Body of a 13.5 kg drone battery, lifted in and out many times a day. Datum: centre of its lower end, z up, mm.

- Inside: a padded cell stack, 238 × 106 over its pads but only 222 × 104 at the corners, from z = 4.5 to about 249. The case is lowered over it.
- Lower end: a tray, held by four M4 screws at (±119, ±51).
- Upper end at z = 260, set by the connector: a gasketed lid on four M4 screws at the same places.
- The aircraft's guides: faces 257 apart in x. Each has a groove 7 wide, centred on y = 29; the groove floors are 267.5 apart. These grooves alone must place the pack.
- Four carrying lugs on the x ends, at y = -38 and 2, z = 189, each on two M4 screws 11 apart.
- Load: 3 g landings, 400 N over the lugs.
- Rain, knocks. 400 a year.

The section is the same from end to end, so I extrude it in 6063-T6, saw it to 260 mm and powder coat it. One die then makes the screw ports, guide ribs and thick spots at no extra work.

Outside it is 254 × 118 mm with a 3 mm wall. Inside, 242 × 109 mm stays clear between the corner ports, so the stack has 2 and 1.5 mm a side as the case comes down.

An extrusion's width strays too much to guide a connector. Each end therefore has a rib, 6 mm wide and 6 mm high, extruded oversize and milled to 266 mm across. That leaves 0.75 mm at each tip and 0.5 mm at each flank.

Corner ports are tapped M4, 13 mm deep, from both ends. Behind the lugs the wall is 6 mm thick, to give their M4 threads a full hold. The long faces carry twelve grooves each, 1.5 mm deep; the wall steps inward behind them and stays 3 mm.

The part in FreeCAD (millimetres):

```python
"""Battery case. Its lower end lies at z = 14 here, so heights are 14 more than in the brief."""

import math
import FreeCAD as App
import Part
from FreeCAD import Vector

PITCH = {3: 0.5, 4: 0.7, 5: 0.8, 6: 1.0, 8: 1.25, 10: 1.5}  # ISO 261, coarse
UP, DOWN = Vector(0, 0, 1), Vector(0, 0, -1)
PACK_L = 254
PACK_W = 118
PACK_R = 6
PACK_WALL = 3
BASE_H = 14
CASE_H = 260
CASE_TOP = BASE_H + CASE_H
GROOVES, GROOVE_PITCH, GROOVE_W, GROOVE_DEPTH = 12, 19, 5, 1.5
PACK_SCREWS = [(x, y) for x in (-119, 119) for y in (-51, 51)]
KEY_Y = 29
KEY_W = 6
KEY_H = 6
LUG_Y, LUG_Z, LUG, LUG_SCREWS = (-38, 2), 197, (8, 22, 12), (-5.5, 5.5)  # carrying lugs: y, underside, size in x, y and z, and their screws' y from each lug's middle


def bar(x, y, length, width, radius=0):
    """A bar as long as the case, centred on x and y, with its upright edges rounded."""
    solid = Part.makeBox(length, width, CASE_H, Vector(x - length / 2, y - width / 2, BASE_H))
    if radius:
        solid = solid.makeFillet(radius, [e for e in solid.Edges if e.BoundBox.ZLength > CASE_H / 2])
    return solid


def drilled(shape, holes):
    """Cuts a table of holes."""
    return shape.cut([Part.makeCylinder(d / 2, depth, at, along) for at, along, d, depth in holes])


# Holes: at, along, d, depth
CASE_END_HOLES = [(Vector(x, y, z), way, 4, 13) for x, y in PACK_SCREWS for z, way in ((BASE_H, UP), (CASE_TOP, DOWN))]
CASE_LUG_HOLES = [(Vector(s * PACK_L / 2, lug + y, LUG_Z + LUG[2] / 2), Vector(-s, 0, 0), 4, 2 * PACK_WALL) for s in (-1, 1) for lug in LUG_Y for y in LUG_SCREWS]


def case_profile():
    """The finished section, over the length of the case."""
    grooves = [((n - (GROOVES - 1) / 2) * GROOVE_PITCH, s * PACK_W / 2) for n in range(GROOVES) for s in (-1, 1)]
    tube = bar(0, 0, PACK_L, PACK_W, PACK_R)
    tube = tube.cut(bar(0, 0, PACK_L - 2 * PACK_WALL, PACK_W - 2 * PACK_WALL, PACK_R - PACK_WALL))

    added = [bar(x, y - math.copysign(PACK_WALL, y), GROOVE_W + 2 * PACK_WALL, 2 * GROOVE_DEPTH) for x, y in grooves]
    for s in (-1, 1):
        added.append(bar(s * (PACK_L / 2 + (KEY_H - 1) / 2), KEY_Y, KEY_H + 1, KEY_W))
        added += [bar(s * (PACK_L / 2 - PACK_WALL), y, 2 * PACK_WALL, LUG[1]) for y in LUG_Y]
    added += [bar(x + math.copysign(0.5, x), y + math.copysign(0.5, y), 10, 10, 2) for x, y in PACK_SCREWS]
    profile = tube.fuse(added).removeSplitter()

    removed = [bar(x, y, GROOVE_W, 2 * GROOVE_DEPTH) for x, y in grooves]
    removed += [Part.makeCylinder((4 - PITCH[4]) / 2, CASE_H, Vector(x, y, BASE_H)) for x, y in PACK_SCREWS]
    return profile.cut(removed)


case = drilled(case_profile(), CASE_END_HOLES + CASE_LUG_HOLES)

result = case.removeSplitter()
Part.show(result)
```
